In a vane pump this stationary plate leads oil to and from one side of the rotor. 400 a year. Datum: shaft centre, X toward a 5 mm locating pin at radius 24 behind the plate; seen from the rotor, which turns anticlockwise.

- Housing bore 76; shaft 20, with a 0.8 fillet at the hardened rotor.
- Rotor 45.4 across, thirteen vanes 1.6 thick, their inner ends moving between radius 13 and 17.
- Cam ring: bore 50, outside 68, offset up to 2 toward -9°. Chambers grow along the bottom, shrink along the top.
- Behind the plate: suction hole 16 at (-24.8, -9.2); delivery hole 12 at (-22.5, 11.7), with an O-ring 16 across.
- Delivery up to 95 bar. It must also press the vanes outward wherever suction and delivery are separated.
- Oil leaking along the shaft must reach the space outside the cam ring, which ends at a spacer ring of bore 72.4. So must oil from the shaft seal, which arrives behind the plate by a 6 mm housing hole at (0, 13).

The hardened rotor runs on this face, so the plate is phosphor bronze, turned to 75.9 × 10 mm, milled and lapped.

Two 6 mm wide kidneys at radius 24 collect and deliver. Between their round ends about 28° of land remains. A chamber spans about 24° between vanes, so it never spans from one kidney to the other. A notch 0.4 mm deep at the start of each kidney lets pressure change gradually; at its tip the two sides meet for barely a degree.

Grooves at radius 14.5 feed the vanes' inner ends. The delivery groove spans 208° over its round ends, so it just covers both lands. The channel linking it to its kidney is slanted, so that no vane can drop in.

Behind, a recess 5 mm deep feeds both suction slots from the one housing hole. Delivery leaves by a 10 mm hole, inside the O-ring. A shallow slot and a 4 mm hole take shaft leakage to the outside of the cam ring.

The bore, 21.5, is 0.1 mm too small to clear the shaft's fillet, which is 21.6 across, so a plain edge could rub there when the rotor floats this way. That edge therefore has a 0.3 mm chamfer, cut before lapping, which opens it to 22.1.

The part in build123d (millimetres):

```python
"""Port plate. z runs from its back to the rotor. DELIVERY is in the housing's axes, which lie 9 degrees clockwise of the plate's."""

import math
from build123d import *

class Cut:
    """A hole, by its tool: drill, flat, ream, bore, lead or tap."""
    def __init__(self, tool, at, way, d, depth):
        self.tool, self.at, self.way, self.d, self.depth = tool, at, way, d, depth

UP = (0, 0, 1)
DELIVERY = (-24, 8)
CHAMBER_D = 76
PLATE_T = 10
SKEW, KIDNEY_R, ROOT_R, KIDNEY_H, GROOVE_W, GROOVE_H = 9, 24, 14.5, 6, 3, 2.5
KIDNEYS = [  # radius, width, middle, arc, depth
    (KIDNEY_R, 6, 90, 138, KIDNEY_H), (KIDNEY_R, 6, 270, 138, KIDNEY_H),  # delivery and suction
    (ROOT_R, GROOVE_W, 90, 196, GROOVE_H), (ROOT_R, GROOVE_W, 270, 120, KIDNEY_H)]  # under the vanes: delivery pressure reaches across both lands
NOTCH_R, NOTCH_W, NOTCH_ARC, NOTCH_H = 23.3, 1.5, 10, 0.4  # meter the oil before a chamber opens to a kidney
PLATE_D, PLATE_HOLE, DOWEL_R, DOWEL_D, RECESS_R, RECESS_ARC, RECESS_H = CHAMBER_D - 0.1, 21.5, 24, 5, (14, 32), 150, 5
HOLE_CHAMFER = 0.3  # on the rotor's side, clears the shaft's fillet
BLEED_W, BLEED_H, BLEED_R, BLEED_D = 5, 2, 34.5, 4  # behind each plate and through it: drains the shaft's space and seal to the case
POINT = 1 / (2 * math.tan(math.radians(59)))  # height of a drill's point, in diameters


def polar(r, angle):
    return r * math.cos(math.radians(angle)), r * math.sin(math.radians(angle))


def lead_mouth(cut):
    return cut.d + 2 * cut.depth * math.tan(math.radians(30))


def drillings(cuts):
    """The metal that a list of holes takes away."""
    holes = [Solid.make_cone(lead_mouth(c) / 2, c.d / 2, c.depth, Plane(c.at, z_dir=c.way)) if c.tool == "lead"
             else Solid.make_cylinder(c.d / 2, c.depth, Plane(c.at, z_dir=c.way)) for c in cuts]
    return holes + [Solid.make_cone(c.d / 2, 0, c.d * POINT, Plane(c.at, z_dir=c.way).offset(c.depth)) for c in cuts if c.tool == "drill"]


def turned(*profile):
    """A round body about z, from its corners as (diameter, z)."""
    with BuildPart() as body:
        with BuildSketch(Plane.XZ):
            Polygon(*[(d / 2, z) for d, z in profile], align=None)
        revolve(axis=Axis.Z)
    return body.part


def sleeve(bore, d, z0, z1):
    return turned((bore, z0), (d, z0), (d, z1), (bore, z1))


LINK = polar(ROOT_R, 70), polar(KIDNEY_R, 110)  # feeds the vanes' roots; slanted, so that no vane drops in
BLEED = (0, PLATE_HOLE / 2 - BLEED_W / 2), (0, BLEED_R)
NOTCHES = [(middle - arc / 2 - NOTCH_ARC, middle - arc / 2) for _, _, middle, arc, _ in KIDNEYS[:2]]
PLATE_CUTS = [Cut("drill", (DOWEL_R, 0, 0), UP, DOWEL_D + 0.1, 5), Cut("drill", (*BLEED[1], 0), UP, BLEED_D, PLATE_T + 0.5)]
PORT_CUTS = [Cut("drill", tuple(Vector(DELIVERY).rotate(Axis.Z, -SKEW)), UP, 10, 5)]


def make_side_plate():  # with kidneys still blind, as they stay in the plate on the rotor's other side
    with BuildPart() as plate:
        add(sleeve(PLATE_HOLE, PLATE_D, 0, PLATE_T))
        chamfer(plate.edges().group_by(Axis.Z)[-1].sort_by(SortBy.LENGTH)[0], HOLE_CHAMFER)
        for r, width, middle, arc, depth in KIDNEYS:
            with BuildSketch(Plane.XY.offset(PLATE_T)):
                SlotArc(Edge.make_circle(r, start_angle=middle - arc / 2, end_angle=middle + arc / 2), width)
            extrude(amount=-depth, mode=Mode.SUBTRACT)
        with BuildSketch(Plane.XY.offset(PLATE_T)):
            SlotArc(Edge.make_line(*LINK), GROOVE_W)
        extrude(amount=-GROOVE_H, mode=Mode.SUBTRACT)
        with BuildSketch():
            SlotArc(Edge.make_line(*BLEED), BLEED_W)
        extrude(amount=BLEED_H, mode=Mode.SUBTRACT)
        add(drillings(PLATE_CUTS), mode=Mode.SUBTRACT)
    return plate.part


def plate_recess():
    """The recess that feeds both suction kidneys from behind."""
    with BuildSketch() as recess:
        Circle(RECESS_R[1])
        Circle(RECESS_R[0], mode=Mode.SUBTRACT)
        Polygon((0, 0), polar(200, 270 - RECESS_ARC / 2), polar(200, 270 + RECESS_ARC / 2), align=None, mode=Mode.INTERSECT)
        fillet(recess.vertices().filter_by(lambda v: v.Y > -10), 3.5)
    return recess.sketch


with BuildPart() as plate:
    add(make_side_plate())
    extrude(plate_recess(), RECESS_H, dir=UP, mode=Mode.SUBTRACT)
    add(drillings(PORT_CUTS), mode=Mode.SUBTRACT)
    with BuildSketch(Plane.XY.offset(PLATE_T)):
        for start, end in NOTCHES:
            SlotArc(Edge.make_circle(NOTCH_R, start_angle=start, end_angle=end), NOTCH_W)
    extrude(amount=-NOTCH_H, mode=Mode.SUBTRACT)

result = plate.part
```
